The middle segment of a robotic finger, fifteen a year, joins two hinges with 2 mm ground screws: the first is the datum, and the second lies 25 mm ahead and 3 mm higher, toward the back of the hand. At the first it takes a boss 5.9 mm wide and, 6.3 mm above, a strut that loads it with up to 55 N; at the second it enters a fork with a 6.3 mm gap, whose fingertip curls by up to 36°. The two struts are 1.5 mm thick and lie 1.45 to 2.95 mm either side of the middle, the other one passing right through to the fingertip from a pin 4.4 mm ahead of the first hinge, on an arm of the boss that with the strut's eye reaches 6.5 mm from that hinge; a sensor pad 7 mm across sits on the gripping side, and the neighbouring fingers are 18.5 mm away, centre to centre.

Two passages shape this segment. A slot 1.9 mm wide runs its whole length for the strut to the fingertip, and a pocket at the rear takes the first hinge. Printing makes such an inside in one piece without a mould, so it is white resin.

The body is 15 mm across, which leaves 3.5 mm to the next finger. The gripping side has a flat 8 mm wide for the pad.

At the rear, a fork with cheeks 2.35 mm thick carries both screws. The cheek beside the loaded strut takes about 41 of the 55 N, or 41 / (2 x 2.35) = 9 MPa. The nuts are sunk into the other cheek.

At the front, a tongue 4.2 mm wide fills the room that the slot leaves, and a 4 mm boss widens it to 5.9 mm in the fork. The end face slopes back toward the gripping side, where the fingertip curls in. All hinge holes are drilled in a jig to 2.03 mm.

CAD program (CadQuery, mm):

```python
"""Finger middle."""

import math
import cadquery as cq

TONGUE, STRUT_T, PLAY, FORK, EYE, BOSS, NUT_SUNK = 1.25, 1.5, 0.2, 5.5, 3, 2, 1
PIVOT = 2.03
STRUT_IN, STRUT_OUT = TONGUE + PLAY, TONGUE + PLAY + STRUT_T
CHEEK = STRUT_OUT + PLAY
FINGER_D = 15
MIDDLE_L = 25
MIDDLE_GAP = (3.4, 5.6)
FLAT = 8  # a segment is flat under its sensor
AXIS, BARREL_START = 3, 2.4  # a segment's axis lies this far above its hinge
CRANK = (0, 6.3)  # linkage points are (x, z), from the hinge that they lie by
NUT_FLATS = 4


def block(x0, x1, y0, y1, z0, z1):
    return cq.Workplane(origin=(x0, y0, z0)).box(x1 - x0, y1 - y0, z1 - z0, centered=False)


def side_view(y1):
    """A workplane for a side view (x, z), which extrudes from y1 toward -y."""
    return cq.Workplane("XZ", origin=(0, y1, 0))


def link(a, ra, b, rb, y0, y1):
    """Two circles and the web between their tangents, from y0 to y1."""
    way = math.atan2(b[1] - a[1], b[0] - a[0])
    lean = math.acos((ra - rb) / math.dist(a, b))

    def rim(centre, r, angle):
        return centre[0] + r * math.cos(angle), centre[1] + r * math.sin(angle)

    return (
        side_view(y1)
        .moveTo(*rim(a, ra, way + lean))
        .threePointArc(rim(a, ra, way + math.pi), rim(a, ra, way - lean))
        .lineTo(*rim(b, rb, way - lean))
        .threePointArc(rim(b, rb, way), rim(b, rb, way + lean))
        .close()
        .extrude(y1 - y0)
    )


def barrel(d, axis, end):
    """A segment's body along x, round on its back and flat on its palm side."""
    r, corner = d / 2, (d - FLAT) / 2
    return (
        cq.Workplane("YZ", origin=(BARREL_START, 0, axis))
        .moveTo(-r, 0)
        .lineTo(-r, -FLAT / 2)
        .tangentArcPoint((corner, corner - r + FLAT / 2 - corner))
        .lineTo(FLAT / 2, -r)
        .tangentArcPoint((corner, corner))
        .lineTo(r, 0)
        .threePointArc((0, r), (-r, 0))
        .close()
        .extrude(end - BARREL_START)
        .faces("<X or >X")
        .edges()
        .chamfer(0.4)
    )


TIP_HINGE = (MIDDLE_L, AXIS)

top, low = (MIDDLE_L - gap for gap in MIDDLE_GAP)
body = barrel(FINGER_D, AXIS, MIDDLE_L)
body = body.cut(
    side_view(8)
    .polyline([(top, AXIS + 8), (low, AXIS - 8), (MIDDLE_L + 1, AXIS - 8), (MIDDLE_L + 1, AXIS + 8)])
    .close()
    .extrude(16)
)

# The fork that takes the first segment's tongue and the long strut
for y0, y1 in ((-FORK, -CHEEK), (CHEEK, FORK)):
    body = body.union(link((0, 0), EYE, CRANK, EYE, y0, y1))
    body = body.union(block(0, 4, y0, y1, 1 - EYE, CRANK[1] + 1.7))
body = body.cut(block(0, 7.2, -CHEEK, STRUT_IN, -2.4, 7.3))

# Hinge screws' holes through the fork, with seats for their nuts in the far cheek
hinges = [(0, 0), CRANK]
body = body.cut(side_view(FORK).pushPoints(hinges).circle(PIVOT / 2).extrude(2 * FORK))
body = body.cut(
    side_view(NUT_SUNK - FORK)
    .pushPoints(hinges)
    .polygon(6, (NUT_FLATS + 0.1) / math.cos(math.pi / 6))
    .extrude(NUT_SUNK)
)

body = body.cut(block(0, MIDDLE_L, -CHEEK, -TONGUE, -2.8, 7.3))  # the short strut's way
body = body.union(
    link((TIP_HINGE[0] - 6.5, TIP_HINGE[1] + 0.9), 2.6, TIP_HINGE, EYE - PLAY, -TONGUE, STRUT_OUT)
)
body = body.union(side_view(STRUT_OUT).moveTo(*TIP_HINGE).circle(BOSS).extrude(2 * STRUT_OUT))
body = body.cut(side_view(STRUT_OUT).moveTo(*TIP_HINGE).circle(PIVOT / 2).extrude(2 * STRUT_OUT))

result = body
```
